- Leads heat from a circuit board inside a sealed underwater hull to the sea, through the lid.
- Datum: the lid's outer face, z = 0, z up into the water.
- Lid: a bore reamed to 13 H8 with a 0.5 mm chamfer on top, through a boss that ends at z = -15.
- Board: its top face is at z = -21.9. A soft pad 12 mm across lies on it, 2 mm thick when free and 1.6 when squeezed.
- Sea pressure 1.0 MPa outside, dry air inside. The joint must not leak, nor lift if the hull holds a little pressure.
- Fitted from above; removable by hand tools.
- Salt water; 3,000 a year.

A solid plug would meet the water only at its head. A cup adds the wall of a 7 mm well, which brings water to within 2 mm of the foot. The pad costs 2.8 K per watt: 1.6 mm over 113 mm² at 5 W/mK. The water film adds to that.

The foot ends at z = -20.3, which squeezes the pad to its 1.6 mm. The stem is 12.95 mm across and carries an O-ring groove 1.2 mm deep for 1.5 mm cord, centred 4 mm below the lid's face.

The sea pushes the cup inward with 1.0 x 133 mm² = 133 N. A head 22 mm across takes this on the lid at about 0.6 MPa. A second groove, just under the boss, takes a spring clip that stops the cup from lifting. The thinnest wall, at that groove, is 1.5 mm and sees 2.3 MPa.

All of it is round, so it is turned from 6061 bar, then hard anodised against salt.

The part in CadQuery (millimetres):

```python
"""Heat spreader. A cup that the sea fills; its foot lies on the main board."""

import cadquery as cq

HULL_TOP = 35
HULL_WALL = 4
LID_RIB_DEPTH = 11
CEILING = HULL_TOP - HULL_WALL
GROOVE = (2, 1.2)
GLAND_D = 13
GLAND_PLAY = 0.05
BOARD_Z = 11.5
BOARD_T = 1.6
PAD = (2, 1.6)  # the gap pads: free, squeezed


def turned(profile):
    """A solid of revolution about Z from (radius, z) corners."""
    return cq.Workplane("XZ").polyline(profile).close().revolve(360, (0, 0, 0), (0, 1, 0))


SPREADER_BOSS_Z = CEILING - LID_RIB_DEPTH
GLAND_H = 2
GLAND_SEAL_Z = -4
GLAND_WELL = 7
GLAND_CLIP = (10, 20, 1.2)  # DIN 6799: groove, outside, thickness


def cartridge(head, end, length):
    """The outside, from its tip to its head over z = 0: a groove for the clip under the boss, which ends at this height, and one for the O-ring."""
    r, root, clip = (GLAND_D - GLAND_PLAY) / 2, GLAND_D / 2 - GROOVE[1], GLAND_CLIP[0] / 2
    under, over = end - HULL_TOP - GLAND_CLIP[2] - 0.15, end - HULL_TOP - 0.05
    low, high = (GLAND_SEAL_Z + side * GROOVE[0] / 2 for side in (-1, 1))
    return [(r - 0.5, -length), (r, 0.5 - length), (r, under), (clip, under), (clip, over), (r, over), (r, low), (root, low), (root, high), (r, high),
            (r, 0), (head / 2, 0), (head / 2, GLAND_H - 0.5), (head / 2 - 0.5, GLAND_H)]


SPREADER_L, SPREADER_HEAD, SPREADER_FLOOR = HULL_TOP - BOARD_Z - BOARD_T - PAD[1], 22, 2

well, floor = GLAND_WELL / 2, SPREADER_FLOOR - SPREADER_L

result = turned([*cartridge(SPREADER_HEAD, SPREADER_BOSS_Z, SPREADER_L), (well, GLAND_H), (well, floor), (0, floor), (0, -SPREADER_L)])
```
